Four of these hold up the electrics shelf inside a bench machine, so we need 1,200 a year. The shelf's underside must sit 165 mm above the base plate's top face.

The base is 8 mm thick and the shelf 3 mm, both with 5.5 mm holes, and we'd like the same M5 x 16 screws at both ends. Shelf and electrics weigh 2.5 kg; allow for a 3 g sideways knock when the machine is carried. Two of the four stand in notches of a plate that shakes, so keep everything within 9 mm of the pillar's axis. Whoever fits them can reach the sides with a spanner, but not much else.

Hexagon bar gives the spanner its flats for nothing, so the pillar is 12 mm aluminium hexagon, cut and faced on the lathe to 165 mm. Its corners are 6.9 mm from the axis, inside the 9 mm allowed.

Each end has a blind M5 thread, 15 mm deep. The same screw reaches 8 mm in through the base and 13 mm in through the shelf, so neither bottoms.

A 3 g knock on 2.5 kg is about 75 N, or 19 N a pillar. Taken as a plain cantilever over 165 mm, that is 3.1 N m and about 17 MPa, so aluminium is strong enough, and it needs no plating.

CAD program (FreeCAD, mm):

```python
"""Pillar."""

import math

import FreeCAD as App
import Part
from FreeCAD import Vector

BASE_T = 8
FOOT_H = 32
FLOOR = FOOT_H + BASE_T
SHELF_Z = FLOOR + 165
PILLAR_AF = 12
PILLAR_THREAD = 15
PITCH = {3: 0.5, 4: 0.7, 5: 0.8, 6: 1, 8: 1.25, 10: 1.5}
FLIP = App.Placement(Vector(0, 0, 0), App.Rotation(Vector(1, 0, 0), 180))


def holes(part, places, d, depth):
    """Holes in the part; each goes down its place's z."""
    drill = Part.makeCylinder(d / 2, depth, Vector(0, 0, -depth))
    return part.cut([drill.transformed(place.toMatrix()) for place in places])


def tapped(part, places, d, depth):
    """Blind threads, drilled three pitches deeper."""
    part = holes(part, places, d, depth)
    return holes(part, places, d - PITCH[d], depth + 3 * PITCH[d])


radius = PILLAR_AF / 2 / math.cos(math.pi / 6)
corners = [
    Vector(radius * math.cos(i * math.pi / 3), radius * math.sin(i * math.pi / 3), 0)
    for i in range(6)
]
hexagon = Part.Face(Part.makePolygon(corners + corners[:1]))
pillar = hexagon.extrude(Vector(0, 0, SHELF_Z - FLOOR))
top = App.Placement(Vector(0, 0, SHELF_Z - FLOOR), App.Rotation())
pillar = tapped(pillar, [top, FLIP], 5, PILLAR_THREAD)

result = pillar
Part.show(result)
```
